- Carries an electric screwdriver and its vacuum nozzle, and rises 6 mm on a guide as a screw goes in.
- Datum: centre of the guide block's face, x to the right as seen from the front, y back, z up. Bit axis: x 0, y -32.
- Guide block: 27 by 45.4 mm, M3 threads 3.5 mm deep at x ±10, z ±10.
- In front: driver seat, M4 at x ±13, z -34; driver clamp, M4 at x ±19 and 4 mm pins at x ±12, z -21.5; nozzle hanger, 18 mm wide, M4 at z -51.5 and -61.5, pins at z -43 and -70.
- Rest stop below: x 11 to 30, top at z -38.
- Return spring: pulls down with 50 to 84 N through an M4 screw at x 21, y -4.
- Upper stop: a fixed 8 mm pin at x -19.5, z 9, ending at y -3 with a 0.8 mm chamfer. It takes 416 N if the drive stalls.
- Made 240 times a year.

Everything that floats hangs on this piece, so I keep it a flat plate of 6061, 8 mm thick. That thickness lets the guide's M3 heads sink flush and leaves 2 mm either side of the M4 thread in the lower edge, where the spring's screw pulls.

The upper part is 54 mm wide and rests on the stop with its lower edge. Below that, only a tail 14 mm wide runs down to the nozzle hanger. The corners at its root are rounded by 3.5 mm and still clear the rest stop by 0.5 mm.

A blind slot in the back, 9 mm wide and 4 mm deep, takes the fixed pin. Its lower end lies 6 mm under the pin and ends the travel there. The pin reaches 3 mm into the slot, of which 0.8 mm is chamfer, so 416 N presses with 416 / (8 × 2.2) = 24 MPa.

The clamp and hanger pins are pressed into reamed through holes, so the driver and nozzle return to one line after service. Two set-ups do the faces, and a jig guides the edge hole.

The model, in build123d:

```python
"""Float plate. The lower end of the slot in its back meets the stop pin at the end of the float's travel.
The brief's datum lies at (0, -68, 79) here; the axes point the same way."""

from typing import NamedTuple
from build123d import *

RIGHT = (1, 0, 0)
BACK = (0, 1, 0)
FRONT = (0, -1, 0)
UP = (0, 0, 1)
DOWN = (0, 0, -1)
BOTH = (1, -1)
CUT = Mode.SUBTRACT
STANDING = (Align.CENTER, Align.CENTER, Align.MIN)
PITCH = {3: 0.5, 4: 0.7, 5: 0.8, 6: 1.0, 8: 1.25, 12: 1.75}
CLEARANCE = {3: 3.4, 4: 4.5, 5: 5.5, 6: 6.6}
COUNTERBORE = {3: 6.5, 4: 8, 5: 9.5, 6: 11}
WASHERS = {4: (4.3, 12, 1), 6: (6.4, 12, 1.6)}  # ISO 7093 and ISO 7089
DOWEL_GRIP = 0.01
REAM_STOCK = 0.2


def aim(point, way):
    """A place at the point with its z axis along the way."""
    return Plane(origin=point, x_dir=BACK if abs(way[0]) == 1 else RIGHT, z_dir=way).location


class Bolts(NamedTuple):
    """A pattern of screws. Each seat lies on the joint face with z toward the head; grip is what the screw clamps."""
    kind: str
    d: int
    length: int
    grip: float
    seats: list

    def at(self, *frames):
        return self._replace(seats=[frame * seat for frame in frames for seat in self.seats])


def bolts(kind, d, length, grip, way, points):
    return Bolts(kind, d, length, grip, [aim(point, way) for point in points])


def dowels(way, points, d=4, length=12, pressed=6):
    """A pattern of pins; the way leads from the joint face into the piece that they are pressed in."""
    return bolts("Dowel", d, length, pressed, way, points)


def corners(x, y, z=0):
    return [(i * x / 2, j * y / 2, z) for i in BOTH for j in BOTH]


class Guide(NamedTuple):
    rail_w: float
    rail_h: float
    pitch: float
    block_w: float
    block_l: float
    height: float
    holes: tuple
    hole_depth: float


MGN12 = Guide(12, 8, 25, 27, 34.7, 13, (20, 15), 3.5)
MGN12H = MGN12._replace(block_l=45.4, holes=(20, 20))  # the float's long block
TIP_ROOM = 0.5  # under the screws in the blocks' blind M3 holes


def block_bolts(guide, length):
    return bolts("Cap", 3, length, length - guide.hole_depth + TIP_ROOM, UP, corners(*guide.holes, guide.height))


FLOAT_TRAVEL = 6
PLATE_T = 8
SLIDE_Y = -47
SLIDE_FACE = SLIDE_Y - PLATE_T
FLOAT_Y = SLIDE_FACE - MGN12.height
FLOAT_FACE = FLOAT_Y - PLATE_T
FLOAT_BLOCK = aim((0, SLIDE_FACE, 79), FRONT)
FLOAT_W = 54
FLOAT_STOP_Z = (31, 41)
SEAT_Z = (41, 49)
COLLAR_Z = (50, 65)
SPRING_AT = (21, -72)
SPRING_FITTED = 28
FLOAT_PIN_X, FLOAT_PIN_Z, FLOAT_SLOT = -19.5, 88, (9, 4)  # the float's upper stop; its slot: wide, deep
FLOAT_END_PIN = dowels(BACK, [(FLOAT_PIN_X, SLIDE_FACE, FLOAT_PIN_Z)], d=8, length=24, pressed=PLATE_T)
SEAT_BOLTS = bolts("Cap", 4, 16, PLATE_T, BACK, [(s * 13, FLOAT_FACE, sum(SEAT_Z) / 2) for s in BOTH])
COLLAR_BOLTS = bolts("Cap", 4, 16, PLATE_T, BACK, [(s * 19, FLOAT_FACE, sum(COLLAR_Z) / 2) for s in BOTH])
COLLAR_DOWELS = dowels(BACK, [(s * 12, FLOAT_FACE, sum(COLLAR_Z) / 2) for s in BOTH])
HANGER_BOLTS = bolts("Cap", 4, 12, 4, FRONT, [(0, FLOAT_FACE, z) for z in (17.5, 27.5)])
HANGER_DOWELS = dowels(BACK, [(0, FLOAT_FACE, z) for z in (9, 36)])
SPRING_BOLTS = bolts("Cap", 4, 45, FLOAT_STOP_Z[1] - FLOAT_STOP_Z[0] + SPRING_FITTED + WASHERS[4][2], DOWN, [(*SPRING_AT, SEAT_Z[0])])


def outline(*points):
    """A closed sketch; a third number rounds that corner."""
    with BuildSketch() as sketch:
        Polygon(*[point[:2] for point in points], align=None)
        for x, y, radius in (point for point in points if len(point) == 3):
            fillet(sketch.vertices().sort_by_distance((x, y, 0))[0], radius)
    return sketch.sketch


def symmetric(*points):
    """An outline from its right half."""
    return outline(*points, *[(-x, *rest) for x, *rest in reversed(points)])


def slots(spots, length, width, angle=0):
    with BuildSketch() as sketch:
        with Locations(*spots):
            SlotOverall(length, width, rotation=angle)
    return sketch.sketch


def along_y(sketch, a, b, mode=Mode.ADD):
    extrude(Plane.XZ.offset(-a) * sketch, b - a, dir=BACK, mode=mode)


def boss(d, z0, z1, *places, mode=Mode.ADD):
    with Locations(*[place * Pos(0, 0, z0) for place in places or [Pos()]]):
        Cylinder(d / 2, z1 - z0, align=STANDING, mode=mode)


def bore(d, z0, z1, *places):
    boss(d, z0, z1, *places, mode=CUT)


def clearance_holes(pattern, sunk=0):
    bore(CLEARANCE[pattern.d], 0, pattern.grip, *pattern.seats)
    if sunk:
        bore(COUNTERBORE[pattern.d], pattern.grip, pattern.grip + sunk, *pattern.seats)


def reamed_holes(pattern, d, reach, through, places):
    """Through a wall of the given thickness, or blind with room under the pin."""
    bore(d, -(through or reach + 1), 0, *places)
    if not through:
        bore(pattern.d - REAM_STOCK, -reach - 1.6, 0, *places)


def press_holes(pattern, through=0):
    reamed_holes(pattern, pattern.d - DOWEL_GRIP, pattern.grip, through, [place * Rot(180, 0, 0) for place in pattern.seats])


def tapped_holes(pattern, through=0):
    """Threads through a wall of the given thickness, or blind with the tap drill running on below them."""
    pitch = PITCH[pattern.d]
    depth = through or pattern.length - pattern.grip + 2 * pitch
    bore(pattern.d, -depth, 0, *pattern.seats)
    if not through:
        bore(pattern.d - pitch, -depth - 3 * pitch, 0, *pattern.seats)


width, depth = FLOAT_SLOT
length, bottom = width + FLOAT_TRAVEL, FLOAT_PIN_Z - FLOAT_END_PIN.d / 2 - FLOAT_TRAVEL
with BuildPart() as plate:
    along_y(symmetric((7, 4), (7, SEAT_Z[0], 3.5), (FLOAT_W / 2, SEAT_Z[0]), (FLOAT_W / 2, 100)), FLOAT_FACE, FLOAT_Y)
    along_y(slots([(FLOAT_PIN_X, bottom + length / 2)], length, width, 90), FLOAT_Y - depth, FLOAT_Y, CUT)
    clearance_holes(block_bolts(MGN12H, 8).at(FLOAT_BLOCK), sunk=4)
    clearance_holes(SEAT_BOLTS)
    clearance_holes(COLLAR_BOLTS)
    tapped_holes(HANGER_BOLTS, PLATE_T)
    tapped_holes(SPRING_BOLTS)
    press_holes(COLLAR_DOWELS, PLATE_T)
    press_holes(HANGER_DOWELS, PLATE_T)

result = plate.part
```
